- Clamps equipment to a 22 mm round cross tube on a drone's landing frame: two hold each pump's plate, one holds each sensor bracket. Six per aircraft, 720 a year.
- Datum: the tube's axis.
- The plate or bracket touches the tube on the far side, with its flat face 11 mm from the axis. It has M4 threads 19 mm either side of the axis, in a line square to the tube.
- The bracket is 10 mm wide along the tube. Below it, its foot starts 26 mm from the axis.
- A pump with its plate weighs about 1 kg, centred 59 mm from the tube. It must not turn on the tube under vibration or in a landing.
- Spray, dust, washing.

The saddle is a half-round seat with an ear on each side, milled from 10 mm 6061 plate. The profile is cut in one go and the two 4.5 mm holes are drilled across in a jig.

The ears stop 10 mm from the axis, 1 mm short of the plate. The screws therefore pull the tube against the plate and never close metal on metal. With about 1 kN in each M4 screw, friction holds several N m. A pump's weight needs 0.6 N m, shared by two saddles.

Each ear is 29 mm deep, and the two are joined straight across behind the tube, which leaves 8 mm of metal there. So stiff a back may touch the tube only in the middle, 19 mm from each screw, but even then it sees only about 180 MPa, and 6061-T6 yields at about 275 MPa. A 6 mm back would see about 320 MPa. Ears 11 mm deep would hang on a back of only 2 mm: 1 kN on a 7 mm lever would bend it at about 1000 MPa, and the ears would tilt toward the plate.

The screws are M4 x 35, which puts 5 mm of screw past the plate's or bracket's face. They are tightened to 0.8 N m, which gives the 1 kN; at about 1.5 kN the back would begin to yield. The saddle is 48 mm across, so its lower ear ends 2 mm above the sensor bracket's foot.

CAD program (build123d, mm):

```python
"""Pump saddle. Its screws draw the cross tube against the pump plate."""

import functools
from collections import namedtuple
from build123d import *

NORTH = (0, 1, 0)
CLEAR = {3: 3.4, 4: 4.5, 5: 5.5, 6: 6.6, 8: 9}
POINT = 0.3  # height of a drill's point, in diameters
Bore = namedtuple("Bore", "at along d depth through thread thread_depth", defaults=(True, 0, 0))


def plain(at, along, d, depth, through=True):
    return Bore(tuple(at), tuple(along), d, depth, through)


CROSS_D = 22
CLAMP_GAP = 1
SADDLE_SCREWS_Z = 19
SADDLE_T = 10
SADDLE_EAR = 29  # leaves 8 mm behind the tube, which carries the screws' pull
SADDLE_FACE = CROSS_D / 2 - CLAMP_GAP  # from the tube's axis toward the plate
SADDLE_HOLES = [plain((s * SADDLE_SCREWS_Z, SADDLE_FACE - SADDLE_EAR, SADDLE_T / 2), NORTH, CLEAR[4], SADDLE_EAR) for s in (1, -1)]


def aim(at, way):
    """A place whose z points the given way."""
    return Plane(origin=tuple(at), z_dir=tuple(way)).location


def half_section(outside, inside=None):
    """The section to revolve about z; without an inside it is solid."""
    inside = inside or [(0, outside[0][1]), (0, outside[-1][1])]
    with BuildSketch(Plane.XZ) as section:
        Polygon(*outside, *inside[::-1], align=None)
    return section.sketch


def turned(outside, inside=None, holes=()):
    with BuildPart() as piece:
        revolve(half_section(outside, inside), Axis.Z)
        drill(holes)
    return piece.part


@functools.cache
def hole_shape(d, depth, through, thread, thread_depth):
    wall = [(thread / 2, 0), (thread / 2, thread_depth)] if thread else [(d / 2, 0)]
    if not (thread and through):
        wall += [(d / 2, thread_depth)] * bool(thread) + [(d / 2, depth)]
    return turned(wall, [(0, 0), (0, depth + (0 if through else POINT * d))])


def drill(holes):
    """Cuts the holes into the piece that is being built."""
    if holes:
        add([aim(hole.at, hole.along) * hole_shape(*hole[2:]) for hole in holes], mode=Mode.SUBTRACT)


with BuildPart() as saddle:
    with BuildSketch():
        with Locations((0, SADDLE_FACE)):
            Rectangle(2 * SADDLE_SCREWS_Z + 10, SADDLE_EAR, align=(Align.CENTER, Align.MAX))
        Circle(CROSS_D / 2, mode=Mode.SUBTRACT)
        Rectangle(CROSS_D, CROSS_D, align=(Align.CENTER, Align.MIN), mode=Mode.SUBTRACT)
    extrude(amount=SADDLE_T)
    drill(SADDLE_HOLES)

result = saddle.part
```
